Between a copper end cap and the borosilicate envelope of a vacuum capacitor comes a ring that joins the two and stays leak-tight for life. The copper rim is 58 mm in inside diameter, 0.05 mm thick at its edge and thicker at 3° behind it. Taking the rim's edge as datum, the envelope starts 1.5 mm beyond it, with a mouth of 56.4 mm inside and 63 mm outside. The ring bears 1 bar from outside, use from -55 to +100 °C and a bake at 350 °C. One goes into each of the 500 capacitors built a year.

The ring has to fuse to the envelope, so it is the same borosilicate 3.3 glass, and that joint has no mismatch. On the copper side the mismatch is large, and the thin rim takes it by yielding.

Glass wets both faces of the rim over 3.5 mm. It is 0.8 mm thick inside and reaches 2 mm out from the rim's bore. With glass on both sides, the copper can't peel away from one face as it shrinks. The ring is 5 mm long, so 1.5 mm of solid glass lies beyond the copper's edge, and the flame that joins the envelope works on glass alone.

It is formed on a glass lathe from 60 mm tube, melted onto the oxidised rim. The outer edges are rounded to 1 mm, as a sharp glass edge would start cracks. The groove is simply the rim's own shape.

The part in build123d (millimetres):

```python
"""Drive bead. Glass that wets both faces of a cap's rim.

Z = 0 is the ring's end on the copper. The rim's edge lies at Z = 3.5, and the envelope starts at Z = 5.
"""

from math import radians, tan
from build123d import *

DRIVE_RIM_D = 58
FEATHER = 0.05
FEATHER_ANGLE = 3
BEAD_L, BEAD_LAP, BEAD_OUT, BEAD_IN, BEAD_ROUND = 5, 3.5, 2, 0.8, 1


def turned(points):
    """A solid of revolution about Z from (radius, height) corners."""
    with BuildPart() as body:
        with BuildSketch(Plane.XZ):
            Polygon(*points, align=None)
        revolve()
    return body.part


def tube(bore, outside, length):
    return turned([(bore / 2, 0), (outside / 2, 0), (outside / 2, length), (bore / 2, length)])


def feather(back):
    """Wall of a cap's thinned rim, so far back from its tip."""
    return FEATHER + back * tan(radians(FEATHER_ANGLE))


def bead_groove(rim_d):
    r = rim_d / 2
    return [(r, 0), (r + feather(BEAD_LAP), 0), (r + FEATHER, BEAD_LAP), (r, BEAD_LAP)]


rim_d = DRIVE_RIM_D

with BuildPart() as bead:
    add(tube(rim_d - 2 * BEAD_IN, rim_d + 2 * BEAD_OUT, BEAD_L))
    fillet(bead.edges().filter_by(GeomType.CIRCLE).group_by(SortBy.RADIUS)[-1], BEAD_ROUND)
    add(turned(bead_groove(rim_d)), mode=Mode.SUBTRACT)

result = bead.part
```
